Pressing this grip down 6 mm opens the pawl under a stack of microplates; lifting the magazine by it must leave the pawl shut. It sits on the magazine's right wall. Dimensions are out from that wall, up from the deck, and to front or rear of the middle.

- Housing, up to 117 mm, then cap: 12.8 mm deep inside; guide ribs 33.4 mm apart. The cap's top edge is dished to 143 mm up, 40 mm radius. Its finger recess, 120 to 140 mm up and 13.5 mm to each side of the middle, leaves only 4.3 mm inside.
- Stop screw: 2.5 mm thick, 7 mm out, 39.5 mm up, reaching from the front to 13 mm before the middle.
- Spring: 5 mm thick, 5.1 mm out, pushes up from 32 mm with about 4 N.
- Pawl: pivot 7.2 mm out, 3.7 mm up; must turn 14 degrees outward. Two horns, 15.3 mm each side, have bevels 30 degrees from vertical, ending 7 mm out, 18 mm up.

Room outward is 17 mm. Pushes stay below 30 N; lifting a full magazine, 12 N plus 50 N of plates, puts about 31 N on each grip, an estimate. Ethanol wiping, 10 to 40 °C. Make 300 a year.

One piece does both jobs: a hollow oval for the hand, and a tongue that reaches down inside the housing. Acetal slides on the guides and the horns without grease and stands ethanol. It is injection moulded; every face draws in or out from the wall, so the tool needs no slides.

The oval is 63 mm high and 14.7 mm deep, with a 2.2 mm skin and a thumb lobe to the rear. Its lower edge stands 149.5 mm up, so a 6 mm press leaves about 0.25 mm to the cap's dished edge.

The tongue is 32.6 mm wide, with 0.4 mm play a side, and has a 2 mm rib along each edge. The ribs' lower ends are ramps at 30 degrees. They meet the horns after 0.4 mm and turn the pawl 14 degrees.

Both ribs have an 8.5 mm gap; the front one takes the 2.5 mm screw plus 6 mm travel. Lifting only pulls the rib against the screw. With the spring's push that is 31 + 4 = 35 N. The screw is round and the rib's end flat, so they first touch along a line; at acetal's yield, about 60 MPa, the load needs a strip 35/(2 x 60) = 0.3 mm wide, a dent of only 0.01 mm. A flat ledge takes the spring.

CAD program (CadQuery, mm):

```python
"""Right grip."""

from math import acos, atan2, cos, hypot, radians, sin, tan
import cadquery as cq

CASE_T = 15
CASE_Y = 33.5
SKIN = 2.2
DRAFT = 2
ROOT_R = SKIN / 2  # inside corners of the mouldings
GRIP_AT, GRIP_R, THUMB_AT, THUMB_R = (-2, 181), 31.5, (35, 191), 8
TONGUE_X, TONGUE_T, TONGUE_Y, TONGUE_Z, RIB_W, RAMP_X, RAMP_ANGLE, GRIP_TRAVEL = 0.3, 2.1, 16.3, 16, 2, 5.6, 30, 6  # pressed down to release
STOP_Z = 39.5
STOP_D = 2.5
SPRING_X = 5.1
SPRING_D = 5
SPRING_Z = 7
SPRING_L = 25


def span(x, y0, y1, z0, z1, height, taper=0):
    return (
        cq.Workplane("YZ", origin=(x, 0, 0))
        .moveTo(y0, z0)
        .rect(y1 - y0, z1 - z0, centered=False)
        .extrude(height, taper=taper)
    )


def grip_body(inset):
    dy, dz = THUMB_AT[0] - GRIP_AT[0], THUMB_AT[1] - GRIP_AT[1]
    way = atan2(dz, dy)
    turn = acos((GRIP_R - THUMB_R) / hypot(dy, dz))
    upper, lower = way + turn, way - turn

    def rim(at, r, angle):
        return at[0] + (r - inset) * cos(angle), at[1] + (r - inset) * sin(angle)

    return (
        cq.Workplane("YZ", origin=(TONGUE_X, 0, 0))
        .moveTo(*rim(GRIP_AT, GRIP_R, lower))
        .lineTo(*rim(THUMB_AT, THUMB_R, lower))
        .threePointArc(rim(THUMB_AT, THUMB_R, way), rim(THUMB_AT, THUMB_R, upper))
        .lineTo(*rim(GRIP_AT, GRIP_R, upper))
        .threePointArc(rim(GRIP_AT, -GRIP_R + 2 * inset, way), rim(GRIP_AT, GRIP_R, lower))
        .close()
        .extrude(CASE_T - TONGUE_X - inset, taper=DRAFT)
        .faces(">X")
        .edges()
        .fillet(ROOT_R if inset else 3)
    )


top, seat, rib_x = GRIP_AT[1] - 20, SPRING_Z + SPRING_L, CASE_T - SKIN - 0.8
face_x = TONGUE_X + TONGUE_T


def is_root(edge):
    c = edge.Center()
    if not TONGUE_X + 0.1 < c.x < rib_x - ROOT_R:
        return False
    # where the tongue and its ribs run into the grip's wall
    if abs(c.y) < TONGUE_Y + 0.5 and GRIP_AT[1] - GRIP_R < c.z < top:
        return True
    # around the feet of the ribs and the seat
    on_face = abs(c.x - face_x) < 0.01 and abs(c.y) < TONGUE_Y - 0.1 and c.z > TONGUE_Z + 0.1
    return on_face and abs(c.z - seat) > 0.1  # the seat stays flat over the spring's end


# the tongue
grip = grip_body(0).union(span(TONGUE_X, -TONGUE_Y, TONGUE_Y, TONGUE_Z, top, TONGUE_T))
for y0, y1 in ((-TONGUE_Y, RIB_W - TONGUE_Y), (TONGUE_Y - RIB_W, TONGUE_Y)):
    for z0, z1 in (
        (TONGUE_Z, STOP_Z - STOP_D / 2 + 0.04),
        (STOP_Z + STOP_D / 2 + GRIP_TRAVEL - 0.04, top),
    ):
        grip = grip.union(span(face_x, y0, y1, z0, z1, rib_x - face_x, taper=0.6))

# the spring's upper seat
grip = grip.union(span(face_x, -2.2, 2.2, seat, seat + RIB_W, SPRING_X + SPRING_D / 2 - face_x, taper=0.6))
grip = grip.edges().filter(is_root).fillet(ROOT_R)

# the ramps that push the pawl's horns aside
ramps = (
    cq.Workplane("XZ")
    .polyline([
        (RAMP_X, TONGUE_Z),
        (CASE_T, TONGUE_Z),
        (CASE_T, TONGUE_Z + (CASE_T - RAMP_X) / tan(radians(RAMP_ANGLE))),
    ])
    .close()
    .extrude(CASE_Y, both=True)
)

result = grip.cut(ramps).cut(grip_body(SKIN))
```
